On the side away from its guide rod, a 0.2 kg scanner carriage rests on a flat rail, and a small slider there must carry about 1 N, stop the carriage rolling and keep it from lifting when the instrument is turned over. With the rail's upper face as zero height, the rail is black anodised aluminium 1.52 mm thick, its free edge runs 3 mm to one side of the slider's axis, and its flat reaches 8.9 mm from that axis; the carriage's arm lies from 2.5 to 10.5 mm up, with a 5 mm hole on the axis. It slides 165 mm at 25 mm/s, dry, and must not shed grit near optics. Yearly need: 300.

A dry slide under 1 N suits acetal, which runs quietly on anodised aluminium without grease. The piece is round, so it is turned complete in one chucking and can be fitted at any angle.

It is shaped like a reel. The upper disc, 12 mm across and 2.5 mm thick, fills the space between rail and arm and laps the rail by 3 mm. A second disc of the same size passes below the rail and catches it if the carriage lifts.

The gap between the discs is 1.8 mm, so the 1.52 mm rail has 0.28 mm of play and can't bind where it isn't quite flat. The neck is 4 mm across and stays 1 mm off the rail's edge; the rod alone guides sideways. A stem of 5.06 mm presses 6 mm deep into the arm's hole.

The part in build123d (millimetres):

```python
"""Slide pad. z = 0 is the face that slides on the rail; the lower flange keeps the carriage from lifting."""

from build123d import *

LEAD_IN = 0.4
PAD_D = 12
PAD_NECK_D = 4
PAD_FLANGE = 2.5
PAD_GAP = 1.8
PAD_STEM_D = 5.06
PAD_STEM_L = 6


def half_section(points):
    """The (radius, z) outline of a round piece."""
    with BuildSketch(Plane.XZ) as section:
        Polygon(*points, align=None)
    return section.sketch


with BuildPart() as pad:
    r, neck, stem, low, top = PAD_D / 2, PAD_NECK_D / 2, PAD_STEM_D / 2, -PAD_GAP - PAD_FLANGE, PAD_FLANGE + PAD_STEM_L
    revolve(half_section([(0, low), (r, low), (r, -PAD_GAP), (neck, -PAD_GAP), (neck, 0), (r, 0), (r, PAD_FLANGE), (stem, PAD_FLANGE), (stem, top), (0, top)]), Axis.Z)
    chamfer(pad.edges().group_by(Axis.Z)[-1], LEAD_IN)

result = pad.part
```
